If this part fails, a drone's rotor flies off upward. It closes the lower end of the motor shaft, below the lower 6003 bearing.

Datum: the lower face of the bearing's inner ring, z down. The ring's bore is 17 mm and its face 22.8 mm across. The fixed outer ring starts at 23.2 mm, and its face stands 0.05 mm lower. The 17 mm shaft ends 0.45 mm inside the ring and has an M6 thread; a socket-head screw with a 10 mm head comes from below. The part passes through a fixed 30 mm hole.

The screw clamps with about 4 kN, and rotor lift adds up to 540 N. The part turns at up to 2,350 rpm in damp, dusty air. Needed: 1,600 a year.

A plain thick washer does this job: it bridges from the screw's head to the bearing's inner ring. The shaft end stays 0.45 mm back, so the clamping force goes into the ring and not into the shaft.

That bridge bends. With the forces about 5.5 mm apart, the ring's bending moment is 4,000 × 5.5 / 2π = 3.5 N m. At 4 mm thickness and 7.7 mm width this gives about 170 MPa on average, which stainless 303 carries; the bore's edge sees about twice that and may yield slightly when the screw is first tightened. It also resists damp and turns easily from bar. As 4 kN is well above the 540 N of lift, the joint stays closed in flight.

The outside is 22 mm, and 0.3 mm chamfers reduce the contact face to 21.4 mm. It therefore bears on the turning ring only and stays off the fixed one. The 6.6 mm hole clears the M6 screw, and both faces are alike, so either may go up.

Only the screw centres the part. On a thread at its lower limit of 5.8 mm it can sit 0.4 mm aside. With an outside of 23 mm, its face would then reach the fixed ring's bore, and as that ring stands 0.05 mm lower, the two would foul by up to 0.05 mm and rub. At 22 mm the part stays at least 0.2 mm clear even when it sits 0.4 mm aside.

CAD program (OpenSCAD, mm):

```openscad
// Shaft retainer.

$fn = 96;

clear_6 = 6.6;       // clearance hole for M6
retainer = [22, 4];  // clears the bearing's fixed ring even 0.4 aside on its screw

// Revolves a half section of (diameter, z) about z.
module turned(profile) {
    rotate_extrude()
        polygon([for (p = profile) [p[0] / 2, p[1]]]);
}

function ring_profile(outside, inside, height, edge = 0.3) = [
    [inside + 2 * edge, 0], [outside - 2 * edge, 0], [outside, edge], [outside, height - edge], [outside - 2 * edge, height],
    [inside + 2 * edge, height], [inside, height - edge], [inside, edge]
];

shaft_retainer = ring_profile(retainer[0], clear_6, retainer[1]);

turned(shaft_retainer);
```
